Six infrared lamps, drawing 2.5 kW together, heat wafers from inside an aluminium lamp house. Its roof needs water cooling, or a cut-out on it trips at 90 °C. Design the water line for the roof; 12 a year.

Datum: the centre of the roof's top face. The roof is 16 mm thick and the house ends at x = ±262, y = ±142. The lamps lie along y under it, at x = ±47, ±112 and ±177. We will mill a round-bottomed groove along your course with an 8 mm cutter, up to 8 mm deep.

Keep clear of:

- the cut-out, 12 x 42 mm with a 22 mm body, at x = -100, y = 0
- two live terminals, 25 mm across, at x = 0, y = ±103
- screws at x = ±200, y = ±103

Both hoses arrive from +x and need at least 30 mm of free line beyond the house. Water comes at up to 5.17 bar. The roof is in room air.

Both hoses come from the same side, so the line is a U. Its legs run at y = ±55 and cross over all six lamps; the turn lies at x = -215, beyond the last lamp. The legs pass about 30 mm from both the cut-out and the terminals.

Copper carries the heat well and bends easily. The tube is 7.94 mm across with a 0.8 mm wall, so it drops into the 8 mm groove and lies flush with the roof. Heat-conducting epoxy fills the small gap and holds it. A tube laid on top of the roof would touch it only along a line.

If all 2.5 kW went into the water and warmed it by 20 K, it would take 2,500 / (4,186 x 20) = 0.03 l/s. In the 6.3 mm bore that is about 1 m/s.

Both bends have a 30 mm radius, and the tube is one piece, so no joint lies above the electrical parts. Its ends reach x = 300, 38 mm past the house, for the hoses.

CAD program (OpenSCAD, mm):

```openscad
// Lamp cooling tube. z = 0 is its centre line, 4 mm below the roof's top face; x and y start from the roof's centre.

$fn = 96;

cooling_tube = [7.94, 0.8];  // outer diameter, wall
cooling_course = [[300, -55], [-215, -55], [-215, 55], [300, 55]];
cooling_bend = 30;

// A tube along a U-shaped course with its legs parallel to the x axis.
module bent_tube(course, radius, d, wall) {
    steps = $fn / 4;  // facets along each bend
    bend_x = course[1][0] + radius;
    low_y = course[1][1] + radius;
    high_y = course[2][1] - radius;

    // Sections along the course: bend centre x, y and the angle about it
    stations = concat(
        [[course[0][0], low_y, 270]],
        [for (i = [0 : steps]) [bend_x, low_y, 270 - 90 * i / steps]],
        [for (i = [0 : steps]) [bend_x, high_y, 180 - 90 * i / steps]],
        [[course[3][0], high_y, 90]]
    );

    function ring(s, r) = [
        for (j = [0 : $fn - 1])
            let (t = 360 * j / $fn, reach = radius + r * cos(t))
                [s[0] + reach * cos(s[2]), s[1] + reach * sin(s[2]), r * sin(t)]
    ];

    // Out along the outer skin and back along the bore
    rings = concat(
        [for (s = stations) ring(s, d / 2)],
        [for (i = [len(stations) - 1 : -1 : 0]) ring(stations[i], d / 2 - wall)]
    );
    count = len(rings);

    polyhedron(
        points = [for (r = rings) for (p = r) p],
        faces = [
            for (i = [0 : count - 1])
                for (j = [0 : $fn - 1])
                    let (next_i = (i + 1) % count, next_j = (j + 1) % $fn)
                        [i * $fn + j, next_i * $fn + j,
                         next_i * $fn + next_j, i * $fn + next_j]
        ],
        convexity = 6
    );
}

bent_tube(cooling_course, cooling_bend, cooling_tube[0], cooling_tube[1]);
```
